Please design the flat bottom plate of the starboard hull on our uncrewed survey boat, a welded aluminium catamaran. Four a year.

Measure x forward from the stern and z up from the skeg tips. The transom stands at x = 70. The inside face must be level at z = 350 from there to x = 700, over the drive pod, and level at z = 200 from x = 1,780 forward. Two rubbing bars run under it at 135 mm either side of the centre line. Sloping side plates (28°) meet its long edges; from x = 3,360 they sweep inward and meet on the centre line near x = 3,814.

The pod hangs below on three M8 studs at x = 495, 567 and 597, with a 25 mm cable tube at x = 534. The studs clamp the plate between a 12 mm pad outside and an 8 mm backing plate inside, both 230 × 90 mm and reaching from x = 419 to 649. Its thrust is 365 N, 166 mm below the plate; cross floors at x = 409 and 659 share that load. Salt water outside, bilge water inside.

The plate has to change level by 150 mm and still be cheap to make four times a year. I keep it straight across its width, so it is cut flat by laser from 2.5 mm 5052 sheet and rolled in one direction only. It is then welded in and painted with the hull.

Two bends of 1,200 mm radius join the levels by a ramp of about 11°. They end near x = 781 and x = 1,769, clear of the pod's seat and of the rubbing bars.

The width is 300 mm, which puts the edge seams 15 mm outside the bars' centre lines. Forward of x = 3,360 the edges taper to a point as the side plates close in.

The stud holes are 8.5 mm and the tube hole 26 mm, cut with the outline so that their spacing needs no marking out. The plate isn't thickened at the pod, because the pad and the backing plate take the 365 N × 166 mm = 61 N m to within 10 mm of the two floors, which carry it. The bare plate between sees only 61 N m / 250 mm × 10 mm = 2.4 N m.

CAD program (CadQuery, mm):

```python
"""Starboard keel plank."""

import math
import cadquery as cq

LENGTH, DECK = 4500, 900
PLATE = 2.5
SHEER = DECK - PLATE
HULL_HALF = 455
TRANSOM = 70
SHOULDER = 3360  # where the sides turn in
KEEL, RUN = 200, 350  # the bottom amidships, and raised over the pods
RUN_END, KEEL_START, ROCKER_R = 900, 1650, 1200
PLANK_HALF, DEADRISE = 150, 28  # flat keel plank and the strakes beside it
FOREFOOT, FOREFOOT_R = 45, 1500  # the strakes sweep up to the stem
POD_X = 415
POD_TUBE = (25, 3.5)
POD_TUBE_Z = 119
LONG_STUD_ZS = (152, 182)
SHORT_STUD_Z = 80
POD_HOLES = [(POD_TUBE_Z, POD_TUBE[0] + 1), *[(z, 8.5) for z in (SHORT_STUD_Z, *LONG_STUD_ZS)]]


def sin(degrees):
    return math.sin(math.radians(degrees))


def cos(degrees):
    return math.cos(math.radians(degrees))


def tan(degrees):
    return math.tan(math.radians(degrees))


def outline(corners):
    """A sketch through corners (u, v), or (u, v, radius) where one is rounded."""
    sketch = cq.Sketch().polygon([corner[:2] for corner in corners + corners[:1]])
    for u, v, radius in [corner for corner in corners if len(corner) > 2]:
        sketch = sketch.reset().vertices(cq.selectors.NearestToPointSelector((u, v, 0))).fillet(radius)
    return sketch.reset()


STRAKE = cq.Plane((0, PLANK_HALF, KEEL), (1, 0, 0), (0, -cos(DEADRISE), -sin(DEADRISE)))  # square to the left strake's straight lines


def hull_bottom():
    """The hull to the inside of its bottom plating, with the sides left square."""
    far = LENGTH + 400
    forefoot = SHOULDER + FOREFOOT_R * tan(FOREFOOT / 2)
    rise = (RUN - KEEL) * cos(DEADRISE)
    half = HULL_HALF + 50
    profile = outline([(TRANSOM, SHEER), (TRANSOM, RUN), (RUN_END, RUN, ROCKER_R), (KEEL_START, KEEL, ROCKER_R), (far, KEEL), (far, SHEER)])
    below = outline([(0, rise), (RUN_END, rise, ROCKER_R), (KEEL_START, 0, ROCKER_R), (forefoot, 0, FOREFOOT_R),
                     (far, (far - forefoot) * tan(FOREFOOT)), (far, -DECK), (0, -DECK)])
    strake = cq.Workplane(STRAKE).workplane(offset=-DECK).placeSketch(below).extrude(2 * DECK)
    return (
        cq.Workplane("XZ", origin=(0, half, 0))
        .placeSketch(profile)
        .extrude(2 * half)
        .cut(strake)
        .cut(strake.mirror("XZ"))
    )


def is_plank(face):
    """Whether the keel plank covers this face of the hull."""
    normal = face.normalAt()
    return abs(normal.y) < 0.01 and normal.z < -0.5


plank = cq.Workplane("XY")
for face in hull_bottom().faces().filter(is_plank).vals():
    plank = plank.union(cq.Workplane(obj=face.thicken(PLATE)))
for z, diameter in POD_HOLES:
    plank = plank.cut(cq.Workplane("XY").center(POD_X + z, 0).circle(diameter / 2).extrude(DECK))

result = plank
```
